This arm holds one side of a phone on a remote, and when shut it completes the lower right of the remote's face. Datum: x from the middle, y up from the lower edge, z outward from the seam.

It pivots at (58.3, 8.1) in a 4.4 mm bore of the rear shell, whose back face is at z -3.8; a 2 x 8 screw with a 5.5 mm washer head comes from behind. It swings 125°. For stops the shell offers a recess round the pivot, radius 3.3, 2.8 deep, from 45° to 220°. A spring from (3.5, 8.5) hooks on at (42.3, 7), z -3, through a slot at x 15 to 47, z 0 to -6.1, which should be shut when stowed. It pulls up to 18 N.

The front shell begins above y 9.9 to 13.2, and its face is at z 12.2. A soft jaw, 9 wide, sits at x 6.2 from z 1.3 to 10.85 and presses the phone with about 4 N. 200,000 a year.

The arm is a piece of the remote's skin that happens to swing, so I take ABS to match the shells and keep the walls near 1 mm. It is hollow from the case side. That channel seats the jaw near the tip and gives the phone's edge somewhere to lie.

The journal is 4.2 mm across and ends at z -3.9, 0.1 mm beyond the shell's face. The screw's washer therefore tightens on the journal and leaves the arm free to turn. Beside it a key of 3 mm radius spans 50°. In the 175° recess it can travel 125°, so it makes both stops.

The spring's post is 3.1 mm at the root, with a waist and a bead that keep the hook on. At 18 N and 3 mm from the root it bends with 54 N·mm, about 18 MPa, which ABS carries while a phone is in place. The floor under the channel, on which the post stands, takes the same pull. With the 1.2 mm that it has elsewhere, the moment at its mid-depth would be 18 x 3.6 = 65 N·mm, and over some 8 mm of floor that makes 6 x 65 / (8 x 1.2²) = 34 MPa, too near ABS's yield of about 40 MPa for a lasting pull. So the floor is 1.75 mm thick at the post, and for 5 mm to each side of its axis: 18 x 3.9 = 70 N·mm then makes 6 x 70 / (8 x 1.75²) = 17 MPa. It rises no higher than z 1.8, the top of the jaw's lower lip, so a phone in the jaw clears it. The thick part runs from the outer wall to the open edge, so that the channel's core still draws out. A thin skirt below the seam shuts the slot when the arm is stowed. The edge toward the front shell is set back 0.3 mm.

The model, in build123d:

```python
"""Right holder arm."""

import functools
from math import cos, radians, sin, tan
from build123d import *

DRAFT = 0.7
END_PLAY = 0.1
REMOTE_LEAN = 7
CASE = [(26, 0, 110), (61.6, 5.2, 3.2), (65.2, 32, 90), (62.4, 57.2, 4), (45.5, 61.8, 3), (40, 60.6, 3)]
FACE = [(26, 2, 110), (59.4, 6.8, 3.2), (62.8, 32, 90), (60, 54.8, 4), (45.5, 58.2, 3), (38.5, 55, 3)]
FACE_KNEE, FACE_Z, FACE_SAG, FACE_ROUND, BACK_Z, BACK_ROUND = 7.6, 12.2, 3.8, 2, -20.4, 5
BACK_TAPER = 0.0015              # the rear shell narrows by this share a millimetre
CREASE_Z, CREASE_DROP = (-8.2, -9.2), 0.45                                  # its top edge steps down by the drop between these heights
TRIGGER = (53.2, 59.7)
HOLDER_SEAM = [(29.5, 13.2), (33, 9.9), (50, 9.9), (56, 11.4), (70, 11.4)]
HOLDER_PIVOT = (58.3, 8.1)
HOLDER_R = 3.05
HOLDER_WALL = 1
JAW = (6.2, 3.8)
JAW_W = 9
JAW_Z = (1.3, 10.85)
HOLDER_JOURNAL = 4.2
HOLDER_FLOOR = -3.8
HOLDER_SCREW = 2
HOLDER_KEY, HOLDER_KEY_H = (3, 45, 95), 2.75                                                  # the stop key: radius, first and last angle
SPRING_POST = (42.3, 7)
SPRING_Z = -3
HOOK_POST = 3.1
POST_FLOOR = (5, 1.8)            # the thicker floor at the spring's post: its reach to each side, and its top, level with the jaw's lower lip
SPRING_SLOT = (15, 47, -6.1)


def sketch(points, at=Plane.XY):
    """A polygon; a third number rounds that corner."""
    with BuildSketch(at) as face:
        Polygon(*[p[:2] for p in points], align=None)
        for x, y, radius in (p for p in points if len(p) > 2):
            fillet(face.vertices().sort_by_distance((x, y, 0))[0], radius)
    return face.sketch


def both(half):
    """A whole outline from its half at +x."""
    return half + [(-p[0], *p[1:]) for p in half[::-1] if p[0]]


def polar(radius, angle, about=(0, 0)):
    return about[0] + radius * cos(radians(angle)), about[1] + radius * sin(radians(angle))


def inset(points, by):
    """The outline with every side moved inward."""
    sense = 1 if sum(a[0] * b[1] - b[0] * a[1] for a, b in zip(points, points[1:] + points[:1])) > 0 else -1
    moved = []
    for a, b, c in zip(points[-1:] + points[:-1], points, points[1:] + points[:1]):
        m, n = (Vector(p[1] - q[1], q[0] - p[0]).normalized() * sense for p, q in ((a, b), (b, c)))
        shift = (m + n) * (by / (1 + m.dot(n)))
        convex = m.cross(n).Z * sense > 0
        moved.append((b[0] + shift.X, b[1] + shift.Y, *(max(r - by if convex else r + by, 0.3) for r in b[2:])))
    return moved


def stack(levels, at=Plane.XY, mode=Mode.ADD, ruled=True):
    """A loft through (height, outline) levels."""
    return loft([sketch(points, at.offset(z)) for z, points in levels], ruled=ruled, mode=mode)


def prism(points, z0, z1, draft=0.0, at=Plane.XY, mode=Mode.ADD):
    """The outline at z0, drawn to z1 and narrowing by the draft angle."""
    if draft:
        return stack([(z0, points), (z1, inset(points, abs(z1 - z0) * tan(radians(draft))))], at, mode)
    return extrude(sketch(points, at.offset(z0)), z1 - z0, dir=at.z_dir, mode=mode)


def post(place, d, z0, z1, draft=0.0, at=Plane.XY, mode=Mode.ADD):
    """A round boss or hole, d across at z0, narrowing by the draft angle toward z1."""
    if draft:
        return turned([(0, z0), (d / 2, z0), (d / 2 - abs(z1 - z0) * tan(radians(draft)), z1), (0, z1)], place, mode, at)
    with BuildSketch(at.offset(z0)) as face:
        with Locations(place):
            Circle(d / 2)
    return extrude(face.sketch, z1 - z0, dir=at.z_dir, mode=mode)


def turned(profile, place=(0, 0), mode=Mode.ADD, at=Plane.XY):
    """A profile of (radius, height) revolved about the plane's normal through a place."""
    centre = at.from_local_coords(place)
    return revolve(sketch(profile, Plane(centre, at.x_dir, -at.y_dir)), Axis(centre, at.z_dir), mode=mode)


CUT, KEEP = Mode.SUBTRACT, Mode.INTERSECT
FRONT = Plane.XZ                                             # sketches in x, z; heights along -y


@functools.cache
def front_skin(wall=0.0):
    """The front shell and the holder arms as one body; with a wall, the room in it."""
    case, face = inset(both(CASE), wall), inset(both(FACE), wall * 1.1)
    with BuildPart() as body:
        stack([(-bool(wall), case), (FACE_KNEE - wall / 3, inset(case, 0.5)), (FACE_Z + 0.3 - wall / 3, face)])
        with BuildSketch(FRONT.offset(5)):
            with BuildLine():
                edge = FACE_Z - wall - FACE_SAG
                ThreePointArc((-70, edge), (0, FACE_Z - wall), (70, edge))
                Polyline((70, edge), (70, -5), (-70, -5), (-70, edge))
            make_face()
        extrude(amount=-75, mode=KEEP)
        if not wall:
            fillet(max(body.faces(), key=lambda f: f.normal_at().Z * f.area).edges(), FACE_ROUND)
    return body.part


@functools.cache
def rear_skin(wall=0.0):
    """The rear shell's body: its walls lean in so far that the remote stands on the lower one."""
    lean, r = radians(REMOTE_LEAN), BACK_ROUND - wall
    knee = BACK_Z + wall + r * (1 - sin(lean))
    start = wall - knee * tan(lean)

    def level(z, by):
        drop = CREASE_DROP * (z <= CREASE_Z[1])
        return z, [(p[0] * (1 + BACK_TAPER * z), p[1] - drop * (q[1] > TRIGGER[1]), q[2]) for p, q in zip(inset(both(CASE), by), both(CASE))]

    turns = [lean + (radians(80) - lean) * k / 4 for k in range(5)]
    with BuildPart() as body:
        stack([level(z, wall - z * tan(lean)) for z in (bool(wall), *CREASE_Z, knee)])
        stack([level(knee - r * (1 - sin(lean)) * (sin(a) - sin(lean)) / (sin(turns[-1]) - sin(lean)), start + r * (cos(lean) - cos(a))) for a in turns], ruled=False)
    return body.part


def spring_slot(margin=0.0):
    """Where a holder arm's post and spring swing out through the rear shell's lower wall; its outer end lies along their path."""
    x0, x1, _ = SPRING_SLOT
    return [(x0 + margin, -2), (x1 + 2.2 - margin, -2), (x1 - 0.7 - margin, 6), (x0 + margin, 6)]


def hook_post(place, root, way):
    """A post for a spring's hook: it tapers from its root, and ends in a bead."""
    r, neck = HOOK_POST / 2, HOOK_POST / 2 - 0.22
    turned([(0, root), (r, root), (neck, SPRING_Z - way * 0.3), (neck, SPRING_Z + way * 0.35), (r, SPRING_Z + way * 0.6),
            (r, SPRING_Z + way * 0.9), (r - 0.5, SPRING_Z + way * 1.6), (0, SPRING_Z + way * 1.6)], place)


def sector(radius, start, end, about):
    return [about, *(polar(radius, start + (end - start) * k / 6, about) for k in range(7))]


@functools.cache
def holder_channel():
    """The room in a holder arm for the jaw and a phone's edge; it opens toward the case, and past the tip"""
    def section(grow):
        end, low, high = HOLDER_PIVOT[0] - 2.9 + grow, JAW_Z[0] - grow, FACE_Z - HOLDER_WALL - 0.35 + grow
        return [(-2, low), (end, low), (end, high - FACE_SAG * (end / 70) ** 2), (end / 2, high, 550), (-2, high)]

    with BuildPart() as room:
        stack([(2, section(0)), (-25, section(0.3))], FRONT)
        add(front_skin(HOLDER_WALL), mode=KEEP)
        tip = JAW[0] - JAW_W / 2
        prism([(-3, -3), (tip, -3), (tip - 0.12, JAW[1] + 1), (-3, JAW[1] + 1)], 0, FACE_Z, mode=CUT)
        # The floor is thicker at the spring's post, from the outer wall to the open edge
        x, (reach, top) = SPRING_POST[0], POST_FLOOR
        prism([(x - reach, 0), (x + reach, 0), (x + reach, top), (x - reach, top)], -2, -12, 0.5, FRONT, CUT)
    return room.part


@functools.cache
def make_holder_arm():
    """The right arm of the phone holder, where it lies when stowed."""
    x, y = HOLDER_PIVOT
    edge = [(a, b - 0.3) for a, b in HOLDER_SEAM[:-1]]
    plan = [(0.4, -2), (x - 5, -2), (x + HOLDER_R, y - 1.3, 3), (x + HOLDER_R, y + HOLDER_R, HOLDER_R - 0.1), *edge[::-1], (0.4, edge[0][1])]
    with BuildPart() as skirt:                                # it shuts the spring's slot
        add(rear_skin())
        prism(spring_slot(0.3), 0, SPRING_SLOT[2] + 0.2, DRAFT, mode=KEEP)
        prism(inset(both(CASE), 1.8), SPRING_SLOT[2], 0, 1, mode=CUT)
    with BuildPart() as arm:
        add(front_skin())
        prism(plan, 0, 14, DRAFT, mode=KEEP)
        add(holder_channel(), mode=CUT)
        add(skirt.part)
        # Journal, stop key and the spring's post
        r, end = HOLDER_JOURNAL / 2, HOLDER_FLOOR - END_PLAY
        turned([(0, 0.5), (r, 0.5), (r, end + 0.3), (r - 0.3, end), (0, end)], HOLDER_PIVOT)
        prism(sector(*HOLDER_KEY, HOLDER_PIVOT), -HOLDER_KEY_H, 0)
        post(HOLDER_PIVOT, 0.8 * HOLDER_SCREW + 0.08, end, 7.3, 0.5, mode=CUT)
        hook_post(SPRING_POST, 0, -1)
    return arm.part


result = make_holder_arm()
```
